A spraying drone's tank hangs between two frame beams. This part, one at the front and one at the back, stops the tank from lifting. Distances run from the line through its two screws toward the tank.

- Beam: flat top, reaching 7 mm to either side of the line, less the rounding of its edges, 1 mm away from the tank and 2 mm toward it; two M4 threads 90 mm apart, 4.5 mm deep and open below.
- Tank: a ledge 3 mm below the beam's top, from 20 to 32 mm, where the tank's wall rises. The pocket over the ledge is at least 125 mm wide.
- A rubber profile, 110 mm long, is glued underneath from 7 to 26 mm and needs flat backing over its whole area.
- Load: the full tank thrown upward at its own weight, 440 N, shared by two keepers.
- Rain, spray and daily hosing.
- The tank comes out for cleaning, so the keeper is removed often.
- 6,000 a year.

The keeper is a short cantilever: the tank's ledge pushes it up with 220 N, about 23.5 mm beyond the screws. A flat plate does this, so it is stamped from 3 mm 5052-H32 strip and anodised against the spray.

It is 110 mm long, to back the whole rubber. It reaches 27 mm from the screw line, which covers the rubber and 7 mm of the ledge and stays 5 mm off the tank's wall. Bending is greatest at the screw holes: 220 × 23.5 / (101 × 3² / 6) = 34 MPa, far below the alloy's yield.

Behind the screws the plate runs back 6.5 mm, almost to the beam's edge. That heel pries where the beam's flat ends, 6 mm back: each screw sees 220 × 29.5 / 6 / 2, about 540 N, which an M4 carries easily. The two holes are 4.5 mm, so the screws enter without fitting.

The part in CadQuery (millimetres):

```python
"""Tank keeper."""

import cadquery as cq

KEEPER_X = 45
KEEPER_T = 3
KEEPER_L = 110

result = (
    cq.Workplane("XY")
    .box(KEEPER_L, 27 + 6.5, KEEPER_T, centered=(True, False, False))
    .translate((0, -6.5, 0))
    .edges("|Z")
    .fillet(1)
    .cut(
        cq.Workplane("XY")
        .pushPoints([(s * KEEPER_X, 0) for s in (1, -1)])
        .circle(4.5 / 2)
        .extrude(KEEPER_T)
    )
)
```
